The pump and valves of a water sampling boat are serviced through a round opening in the foredeck. We need its lid, 200 a year.

1. The opening is 152 mm across. It lies in a raised ASA coaming 186 mm across the top, whose edge is rounded.
2. Six M3 inserts under the deck lie on a radius of 83 mm, the first 30° from the bow line and then every 60°. Their screws are 20 mm long with 90° sunk heads 6.7 mm across.
3. Spacers 6 mm across and 2 mm high stand at the screws. A foam ring from 152 to 180 mm across is squeezed to their height.
4. It carries a hand's 100 N in the middle, in sun and spray, without opening the seal.
5. Nothing should catch a line that is dragged over the deck.

A disc on six evenly spaced screws loads the seal evenly, and the spacing round the circle is only 87 mm. I make it 180 mm across, so that its rim ends flush with the foam, and chamfer the top edge 1 mm. A lid as wide as the coaming would overhang the foam by (186 − 180) / 2 = 3 mm all round. That would leave a groove at least 2 mm high under its rim, over the coaming's rounded edge, where a thin line could catch, and so miss point 5. At 180 mm, 2.6 mm of the top face remains between the countersinks and the chamfer.

It is routed from 8 mm ASA sheet. ASA stands the sun and expands with the coaming under it. As a plate resting on the 83 mm screw circle, it sags about 0.35 mm under 100 N in the middle, so the seal at the rim hardly notices.

The 3.4 mm holes give each M3 screw 0.2 mm all round, and 90° countersinks 6.8 mm wide sink the heads flush. I leave the underside flat. A rebate for the foam would need a second set-up, and the 2 mm spacers already fix the squeeze.

The model, in CadQuery:

```python
"""Round hatch."""

import math
import cadquery as cq

HATCH_T = 8
HATCH_EDGE = 1
ROUND_R = 90  # flush with the foam ring, so that no line catches under the rim
ROUND_HOLES = [(83 * math.cos(math.radians(a)), 83 * math.sin(math.radians(a))) for a in range(30, 360, 60)]

lid = (
    cq.Workplane("XY")
    .circle(ROUND_R)
    .extrude(HATCH_T)
    .faces(">Z")
    .edges()
    .chamfer(HATCH_EDGE)
    .faces(">Z")
    .workplane(origin=(0, 0, HATCH_T))
    .pushPoints(ROUND_HOLES)
    .cskHole(2 * 1.7, 2 * 3.4, 90)
)

result = lid
```
